To fit different wearers, the knee of a walking assist moves up and down the thigh on this flat piece. It runs in a channel 25.6 mm wide and 6.3 mm high, on two acetal liners, each 30 mm long with two 4.1 mm round keys. With the knee axis as datum, an M4 lock screw through the channel's roof must find it at 58 to 148 mm, in steps of 15. An M5 peg screw at 155 mm keeps it from falling out. Below, it stands in a 24.1 mm wide socket between 24.5 and 40 mm, held by an M4 screw at 32 mm. At the longest setting the channel ends 130 mm above the knee, and a forced leg bends the piece sideways with 4.6 N m there. Rain and sweat reach it. Annual quantity: 200.

The slide needs threads, keyholes and bending strength in a 6.3 mm channel, so it is milled from 6061-T6, 24 mm wide, 6 mm thick and 148.5 mm long. The lower end fills the socket, and the upper end reaches 173 mm, past the peg screw.

Seven M4 threads on the middle line set the length. The edges are cut back beside the peg screw for the liners, whose keys press into four 4 mm holes, so no glue is needed.

Two pockets, 6.4 mm wide and 4.8 mm deep, lighten the back between 42 and 132 mm. The weakest section, through a pocket pair and a thread, keeps a modulus of about 54 mm³: 4.6 N m gives 85 MPa, against a yield of about 275. Two V-grooves, 0.4 mm deep, run down the face.

The part in FreeCAD (millimetres):

```python
"""Thigh slide. About the knee axis."""

import FreeCAD as App
import Part
from FreeCAD import Vector

THIGH_LENGTH = 370
INSIDE_R = 3.2
BAR_T = 10
BAR_WALL = 1.2
BAR_RIB_W = 12
BAR_RIB_H = 1
BAR_Z = 1.5
BAR_FACE = BAR_Z + BAR_T
CHANNEL_ROOF = BAR_FACE - BAR_RIB_H - BAR_WALL
LENGTH_SCREW_AT = 297
SLIDE_W, SLIDE_T, SLIDE_FROM, LENGTH_STEP, STEPS_IN, STEPS_OUT = 24, 6, 197, 15, 1, 5  # hip to knee 355 to 445
LINER_L = 30
LINER_AT = 217
LINER_X = 10.5
LINER_KEY_D = 4
LINER_KEY_IN = 1.4
LINER_KEY_SPAN = 20
SLIDE_STOP_AT = 215
SLIDE_LINE_X, SLIDE_LINE_DEPTH = (BAR_RIB_W + BAR_RIB_H) / 2, 0.4  # two V-grooves carry the lines of the bar's rib on down the slide
SLIDE_POCKET_X, SLIDE_POCKET_W, SLIDE_POCKET_FROM, SLIDE_POCKET_TO, SLIDE_POCKET_DEPTH = 7.2, 6.4, 42, 132, 4.8
KNEE_SCREW_AT = 32
SLIDE_END, SLIDE_END_R = 24.5, 3
SLIDE_HOLES = [(0, THIGH_LENGTH - LENGTH_SCREW_AT + LENGTH_STEP * k) for k in range(-STEPS_IN, STEPS_OUT + 1)] + [(0, KNEE_SCREW_AT)]
SLIDE_STOP = (0, THIGH_LENGTH - SLIDE_STOP_AT)
LINER_KEYS = [(side * (LINER_X - LINER_KEY_IN), THIGH_LENGTH - LINER_AT + end * LINER_KEY_SPAN / 2) for side in (-1, 1) for end in (-1, 1)]

back = CHANNEL_ROOF - SLIDE_T


def rounded_block(x, y, width, length, radius):
    block = Part.makeBox(width, length, SLIDE_T, Vector(x - width / 2, y - length / 2, back))
    corners = [e for e in block.Edges if e.BoundBox.ZLength > SLIDE_T / 2]
    return block.makeFillet(radius, corners)


def slide_pockets():
    r = SLIDE_POCKET_W / 2
    low, high = SLIDE_POCKET_FROM + r, SLIDE_POCKET_TO - r
    pockets = []
    for side in (-1, 1):
        x = side * SLIDE_POCKET_X
        a, b = Vector(x + r, low, back), Vector(x + r, high, back)
        c, d = Vector(x - r, high, back), Vector(x - r, low, back)
        wire = Part.Wire([
            Part.LineSegment(a, b).toShape(),
            Part.Arc(b, Vector(x, SLIDE_POCKET_TO, back), c).toShape(),
            Part.LineSegment(c, d).toShape(),
            Part.Arc(d, Vector(x, SLIDE_POCKET_FROM, back), a).toShape(),
        ])
        pockets.append(Part.Face(wire).extrude(Vector(0, 0, SLIDE_POCKET_DEPTH)))
    return pockets


def slide_outline():
    top = THIGH_LENGTH - SLIDE_FROM
    outline = rounded_block(0, (top + SLIDE_END) / 2, SLIDE_W, top - SLIDE_END, SLIDE_END_R)
    for side in (-1, 1):
        outline = outline.cut(rounded_block(side * (LINER_X + SLIDE_W / 2), THIGH_LENGTH - LINER_AT, SLIDE_W, LINER_L + 2 * INSIDE_R, INSIDE_R))
    return outline


def hole(x, y, radius):
    return Part.makeCylinder(radius, SLIDE_T + 2, Vector(x, y, back - 1))


slide = slide_outline()
for pocket in slide_pockets():
    slide = slide.cut(pocket)

for side in (-1, 1):
    x, d = side * SLIDE_LINE_X, SLIDE_LINE_DEPTH
    groove = Part.Face(Part.makePolygon([
        Vector(x + d, 0, CHANNEL_ROOF),
        Vector(x, 0, CHANNEL_ROOF + d),
        Vector(x - d, 0, CHANNEL_ROOF),
        Vector(x, 0, CHANNEL_ROOF - d),
        Vector(x + d, 0, CHANNEL_ROOF),
    ]))
    slide = slide.cut(groove.extrude(Vector(0, THIGH_LENGTH - SLIDE_FROM, 0)))

for x, y in SLIDE_HOLES:
    slide = slide.cut(hole(x, y, 4 / 2))
slide = slide.cut(hole(*SLIDE_STOP, 5 / 2))
for x, y in LINER_KEYS:
    key = hole(x, y, LINER_KEY_D / 2)
    if x < 0:
        key.rotate(Vector(x, y, 0), Vector(0, 0, 1), 180)  # the cylinder's seam goes to the open side
    slide = slide.cut(key)

result = slide
Part.show(result)
```
